- Centres a belt pulley on a servo's horn and carries its far end in a ball bearing, so that the belt doesn't bend the servo's output.
- All lengths run from the horn's face, in mm.
- Held by the horn's own M3 screw, which passes through and clamps it to the horn. The M3 × 30 screw has 5 of thread depth, starting 1.7 below the horn's face.
- Pulley: bore 8, either 13 or 17 long, screwed to the horn separately.
- Bearing: bore 8, width 4, at 17.9 to 21.9 in one drive and 19.4 to 23.4 in the others. One journal should suit both.
- Belt pull up to 240 N at stall, centred 8.5 from the horn; about half of it reaches this bearing.
- Six a year.

This is a plain round sleeve, so it is turned from 6061 bar, drilled 3.2 mm for the screw and parted off.

Two fits share one nominal diameter. Under the pulley it measures 7.97 mm, so the pulley slides on. From 17.5 mm outward it is 8.005 mm, a light press in the bearing. A short cone joins the two. The ring is pushed on from the free end, and the chamfer there leads it. That seat runs to the end at 24 mm and covers both bearing positions, so one journal serves all three drives.

The length also suits the screw: 30 − 24 leaves 6 mm below the horn's face, and so 4.3 mm in the thread.

Strength is no issue. About 125 N at the bearing, 4.4 mm beyond the longer pulley, makes 0.55 N m and 11 MPa in the hollow section. Both ends have 0.3 mm chamfers.

The part in CadQuery (millimetres):

```python
"""Pulley journal."""

import cadquery as cq

LEAD_IN = 0.5
SHAFT_FIT = 0.005
BEARING_MR148 = (8, 14, 4)
JOURNAL_D, JOURNAL_BORE, JOURNAL_L = BEARING_MR148[0], 3.2, 24  # carries a servo's pulley in an outboard bearing
JOURNAL_PLAY, JOURNAL_STEP, JOURNAL_CHAMFER = 0.03, 17.5, 0.3  # its play in the pulley, and where the bearing's seat begins


def turned(*profile):
    """A solid of revolution about z from (radius, z) points."""
    return cq.Workplane("XZ").polyline(profile).close().revolve(360, (0, 0), (0, 1))


def make_pulley_journal():
    """Stands on the horn, on the horn's own screw, and centres the pulley."""
    bore, r, seat, c = JOURNAL_BORE / 2, (JOURNAL_D - JOURNAL_PLAY) / 2, (JOURNAL_D + SHAFT_FIT) / 2, JOURNAL_CHAMFER
    return turned((bore, 0), (r - c, 0), (r, c), (r, JOURNAL_STEP - LEAD_IN), (seat, JOURNAL_STEP), (seat, JOURNAL_L - c), (seat - c, JOURNAL_L),
                  (bore, JOURNAL_L))


result = make_pulley_journal()
```
